- Part of a vented hydraulic oil tank: it gives a cleaning opening a firm, tight rim for a removable cover.
- Quantity: 40 a year, two to a tank.
- Datum: centre of the opening, on the outer face of the tank wall.
- Wall: 4.76 mm steel with a 300 mm round hole; the part sits on its outside.
- Cover: 6.35 mm plate on a gasket squeezed to 2.5 mm, held by twelve M10 × 20 bolts on a 340 mm circle.
- Room: the tank's nearest end is 204 mm from the centre, its floor 210 mm.
- Load: oil head of 0.1 bar, about 0.7 kN on the cover. The joint is opened for cleaning and must seal again.

A 4.76 mm wall is too thin to hold M10 threads that are opened again and again, so the ring supplies the depth. At 19 mm thick it takes the 11 mm of bolt that remains after cover and gasket, and stays flat between bolts 89 mm apart.

The bore matches the wall's 300 mm hole, so no ledge holds sludge. With 380 mm outside, each thread has 15 mm of steel on both sides, and the rim stays 14 mm inside the tank's end. The bolt circle lies outside the wall's hole. The threads can therefore go right through the ring: the wall lies behind them. But oil can creep between ring and wall from the bore to the threads, and out along the bolts. The ring must therefore be welded to the wall with an unbroken, oil-tight seam round the bore; a seam round the outside alone would let the bolts leak.

The ring is laser-cut from S235, which welds easily to the tank, and then tapped.

CAD program (build123d, mm):

```python
"""Hatch ring."""

import functools
from build123d import *

T19 = 19.05
HATCH_D = 300
HATCH_RIM = 380
HATCH_CIRCLE = 340
HATCH_BOLTS = 12


def ring(d, count, start=0.5):
    return [Rot(0, 0, 360 / count * (k + start)) * Pos(d / 2, 0, 0) for k in range(count)]


def piece(make):
    """Builds a piece once, and labels it with its function's name."""

    @functools.cache
    @functools.wraps(make)
    def labelled():
        part = make()
        part.label = make.__name__[5:].replace("_", " ").capitalize()
        return part

    return labelled


def hatch_plate(bore, thickness, hole):
    with BuildPart() as disc:
        Cylinder(HATCH_RIM / 2, thickness, align=(Align.CENTER, Align.CENTER, Align.MIN))
        if bore:
            Hole(bore / 2)
        with Locations(*ring(HATCH_CIRCLE, HATCH_BOLTS)):
            Hole(hole / 2)
    return disc.part


@piece
def make_hatch_ring():
    return hatch_plate(HATCH_D, T19, 10)


result = make_hatch_ring()
```
